The open front of a robot's arm column needs a removable cover that keeps knocks and rain off the cables, flush with the side walls' front edges. With y to the rear and z up from the foot, those edges rise at y = −145 to z = 70 and then lean back to (−53, 403); the walls' inner faces stand at x = ±141 up to z = 70 and draw in to ±89 at z = 393. With the arm lowest, a 60 mm cylinder barrel leans out through the middle of the sloping face, from about 280 mm above its lower end to the top. Five M5 screws through each side wall hold the cover, in tapped steel cleats welded to its back. A camera housing is held by M4 screws at x = ±36, 65 mm up that face, and its leads pass a bush for a 16 mm hole at 58 mm; 12 a year.

The edges have one kink, so the cover is one sheet with one bend of 15.4° at z = 70. Its sides are cut to the walls' taper with a 0.7 mm gap, which lets it come straight out forwards.

The barrel needs an opening only at the top. A 66 mm wide notch gives it 3 mm a side. The notch starts 252 mm up the slope, below where the barrel first breaks through, and has a full round end, so no sharp corner starts a crack. Two horns, 55 mm wide at the top, remain beside it.

Sheet of 3 mm S235 keeps those horns stiff against knocks, and steel can be welded to the fixing cleats. Two 4.5 mm holes and one of 16 mm serve the camera. Everything is laser cut in the flat before bending.

CAD program (CadQuery, mm):

```python
"""Column cover."""

import math
import cadquery as cq

COVER_T = 3
GROMMET_HOLE = 16
COLUMN_T = 5
FOOT_HALF = 146
WAIST_HALF = 94
COLUMN_FRONT = -145
SKIRT_H, WAIST_H, COLUMN_H = 70, 393, 700
COVER_TOP = (-53, 403)
FRONT_LEAN = math.atan2(COVER_TOP[0] - COLUMN_FRONT, COVER_TOP[1] - SKIRT_H)
SIDE_LEAN = math.atan2(FOOT_HALF - WAIST_HALF, WAIST_H - SKIRT_H)
NOTCH_W, NOTCH_START = 66, 252
HOOD_SCREWS = [(-36, 65), (36, 65)]
HOOD_CABLE = 58
CLEAR = {3: 3.4, 4: 4.5, 5: 5.5, 6: 6.6, 8: 9, 10: 11, 12: 13.5}

FRONT_PLANE = cq.Plane(
    origin=(0, COLUMN_FRONT, SKIRT_H),
    xDir=(1, 0, 0),
    normal=(0, -math.cos(FRONT_LEAN), math.sin(FRONT_LEAN)),
)


def between_sides(gap, top):
    """The room between the column's sides, less a gap at each side."""
    inset = COLUMN_T + gap
    drop = inset * math.tan(SIDE_LEAN / 2)
    skirt, waist = SKIRT_H - drop, WAIST_H - drop
    edge = [
        (FOOT_HALF - inset, 0),
        (FOOT_HALF - inset, skirt),
        (WAIST_HALF - inset, waist),
        (WAIST_HALF - inset, top),
    ]
    return (
        cq.Workplane("XZ")
        .polyline(edge + [(-x, z) for x, z in edge[::-1]])
        .close()
        .extrude(-2 * COLUMN_FRONT)
        .edges("|Y")
        .filter(lambda e: abs(e.Center().z - waist) < 0.01)
        .fillet(6 + COLUMN_T)
        .edges("|Y")
        .filter(lambda e: abs(e.Center().z - skirt) < 0.01)
        .fillet(6)
    )


# Bent sheet, with an inside radius of 4
inner_bend = (COLUMN_FRONT + COVER_T, SKIRT_H - COVER_T * math.tan(FRONT_LEAN / 2))
inner_top = (
    COVER_TOP[0] + COVER_T * math.cos(FRONT_LEAN),
    COVER_TOP[1] - COVER_T * math.sin(FRONT_LEAN),
)
sheet = (
    cq.Workplane("YZ")
    .workplane(offset=-FOOT_HALF)
    .polyline([
        (COLUMN_FRONT, 2),
        (COLUMN_FRONT, SKIRT_H),
        COVER_TOP,
        inner_top,
        inner_bend,
        (COLUMN_FRONT + COVER_T, 2),
    ])
    .close()
    .extrude(2 * FOOT_HALF)
    .edges(cq.selectors.NearestToPointSelector((0, COLUMN_FRONT, SKIRT_H)))
    .fillet(4 + COVER_T)
    .edges(cq.selectors.NearestToPointSelector((0, *inner_bend)))
    .fillet(4)
)

# Notch, hood screws and hood cable
openings = (
    cq.Workplane(FRONT_PLANE)
    .pushPoints([(0, (NOTCH_START + COLUMN_H) / 2)])
    .slot2D(COLUMN_H - NOTCH_START, NOTCH_W, 90)
    .pushPoints(HOOD_SCREWS)
    .circle(CLEAR[4] / 2)
    .pushPoints([(0, HOOD_CABLE)])
    .circle(GROMMET_HOLE / 2)
    .extrude(-COVER_T)
)

result = sheet.intersect(between_sides(0.7, COLUMN_H)).cut(openings)
```
